Our vehicle pitches with a thruster in a tunnel through its tail, 70 mm in diameter. Please design the propeller. It should give about 16 N for 0.17 N m at 3,150 rpm, and has to push both ways. The motor can peak at 0.5 N m.

The shaft is 6 mm in diameter. Your datum is the shoulder on which the locknut's washer tightens; the propeller lies between it and a fixed hub 17.1 mm further in. A cross pin, 2 mm in diameter and 12 mm long, sits 13.1 mm in from the shoulder and drives it. The nut must not squeeze the propeller.

It runs in sea water with some sand. We make 50 vehicles a year with one each, and crews swap damaged ones on the boat.

Twisted blades at 50 a year suit sintered nylon: no mould, no corrosion, and a spare is cheap to keep. Tumbling smooths it.

The diameter is 67 mm, which leaves 1.5 mm to the tunnel's wall. Three blades have a pitch equal to the diameter and widen toward the tip, to about 37 mm of chord. Both edges are rounded alike, since flow comes from either side. The blades thin to about 1.6 mm at the tip.

The hub tapers from 26 to 16 mm and is 14.6 mm long, so 0.5 mm stays free under the washer. Its bore is 6.2 mm.

A slot 2.6 mm wide and 3 mm deep in the inner face drops over the pin. Its play lets the propeller turn a little on the pin, so the slot's flat sides meet the pin at its two ends first. At 0.5 N m each end presses with about 50 N, and the nylon yields there, at about 45 MPa, until some 1.1 mm² carries the load. The ends then sink in by about 0.11 mm, which the drive stands.

The fits allow for sintering, which holds about 0.3 mm either way. With only 0.1 mm under the washer, the nut could squeeze a long hub by 0.2 mm; with 0.5 mm, at least 0.2 mm stays free. With only 0.2 mm of play, a narrow slot or bore would not go on. So the slot has 0.6 mm, and the bore is sintered at 5.6 mm and reamed to 6.2 mm, the size in the program.

CAD program (FreeCAD, mm):

```python
"""Tunnel propeller. Its z runs outward along the shaft: the fixed hub ends at z = 105, and the washer's shoulder lies at z = 122.1."""

import math
import FreeCAD as App
import Part
from FreeCAD import Vector

SHAFT_D = 6
SHAFT_END = 130
PIN_D = 2
PIN_L = 12
PIN_Z = 109
PROP_Z, PROP_L, PROP_HUB, PROP_D, TUNNEL_PROP_D, BLADES = 107, 14.6, (26, 16), 75, 67, 3  # the hub ends 0.5 short of the washer's shoulder
BLADE_ROWS = [(0.18, 14, 3.6), (0.5, 25, 2.8), (0.78, 37, 2.1), (1.02, 46, 1.6)]  # share of the radius, chord at a diameter of 75 (scaled below), thickness
diameter = TUNNEL_PROP_D
hand = 1
Z_AXIS = Vector(0, 0, 1)


def slot(x, z, length, thickness, angle):
    """Slot outline across the x axis, turned about its centre."""
    r = thickness / 2
    y = length / 2 - r
    wire = Part.Wire([
        Part.LineSegment(Vector(x, -y, z - r), Vector(x, y, z - r)).toShape(),
        Part.Arc(Vector(x, y, z - r), Vector(x, y + r, z), Vector(x, y, z + r)).toShape(),
        Part.LineSegment(Vector(x, y, z + r), Vector(x, -y, z + r)).toShape(),
        Part.Arc(Vector(x, -y, z + r), Vector(x, -y - r, z), Vector(x, -y, z - r)).toShape(),
    ])
    return wire.rotated(Vector(x, 0, z), Vector(1, 0, 0), angle)


radius, middle = diameter / 2, PROP_Z + PROP_L / 2
sections = []
for share, chord, thickness in BLADE_ROWS:
    pitch_angle = hand * math.degrees(math.atan(1 / (math.pi * share)))
    sections.append(slot(share * radius, middle, chord * diameter / PROP_D, thickness, pitch_angle))
blade = Part.makeLoft(sections, True, False)
# the cylinder's seam is turned away from the blade, so that the tip stays one face
tunnel = Part.makeCylinder(radius, 2 * PROP_L, Vector(0, 0, middle - PROP_L)).rotated(Vector(0, 0, 0), Z_AXIS, 180)
blade = blade.common(tunnel)

propeller = Part.makeCone(PROP_HUB[0] / 2, PROP_HUB[1] / 2, PROP_L, Vector(0, 0, PROP_Z))
propeller = propeller.multiFuse([blade.rotated(Vector(0, 0, 0), Z_AXIS, i * 360 / BLADES) for i in range(BLADES)])
propeller = propeller.cut(Part.makeCylinder(SHAFT_D / 2 + 0.1, SHAFT_END))  # finished size: sintered at 5.6 and reamed
# slot for the drive pin
pin_slot = Part.makeBox(PIN_L + 1, PIN_D + 0.6, PROP_L,
                        Vector(-(PIN_L + 1) / 2, -(PIN_D + 0.6) / 2, PIN_Z + PIN_D / 2 - PROP_L))
propeller = propeller.cut(pin_slot)

result = propeller
Part.show(result)
```
